A robot vacuum cleaner finds its charging station with an infrared receiver under a small clear lens on its nose. The lens turns level beams downward by reflection inside a hollow cone in its top. This part covers that cone.

- Lens: polycarbonate, 17.8 mm across at its flat top. The cone is 6.8 mm wide at the top, 3.4 mm deep, with sides at 45 degrees.
- The cone reflects only while air lies against it. Nothing may wet or touch its surface.
- Keep out dust, and light from above.
- The part must find its own centre on the lens.
- It is the highest point of the robot and rubs along the undersides of furniture. It may rise 2 mm above the lens.
- Level light must still enter the lens's side all round.
- 100,000 a year.

The cap has to close the cone and still leave air in it. I make it a disc of opaque ABS, injection moulded and glued to the flat ring round the cone. The glue goes on as a thin bead 15 mm across, about 4 mm outside the cone's edge, so that none is squeezed into the cone.

Three lugs under the disc's rim centre it from outside the lens. They are evenly spaced, each 1.5 mm wide, 0.4 mm thick and 0.5 mm deep, with their inner faces on an 18 mm circle, 0.1 mm clear of the lens. The cap can then lie no more than 0.2 mm off centre. The lugs shade only the top 0.5 mm of the lens's side, along 4.5 mm of its 56 mm girth.

A short plug in the cone would miss this purpose. With 0.3 mm of play all round, it centres nothing until it touches the reflecting surface, and a cap laid 0.3 mm off centre does touch it. So the disc is flat underneath, and the cone's whole depth stays empty.

The disc is 19 mm across, so it overhangs the lens by 0.6 mm and hides the glue line, while the rest of the lens's side stays open to level beams. It is 1.5 mm thick, within the 2 mm allowed. A 0.5 mm chamfer round the top lets a furniture edge slide over it.

CAD program (CadQuery, mm):

```python
"""Receiver cap."""

import cadquery as cq

CAP_D = 19
LUG_D, LUG_T, LUG_W, LUG_H = 18, 0.4, 1.5, 0.5  # the lugs' inner faces touch this circle, 0.1 clear of the lens


def make_receiver_cap():
    # Flat underneath, it leaves air on the cone, which mirrors only so
    cap = cq.Workplane("XY").circle(CAP_D / 2).extrude(1.5).faces(">Z").edges().chamfer(0.5)
    # Three lugs centre it from outside the lens. They stand just inside the rim and reach 0.5 up into the disc
    lugs = (
        cq.Workplane("XY", origin=(0, 0, -LUG_H))
        .polarArray((LUG_D + LUG_T) / 2, 60, 360, 3)
        .rect(LUG_T, LUG_W)
        .extrude(LUG_H + 0.5)
    )
    return cap.union(lugs)


result = make_receiver_cap()
```
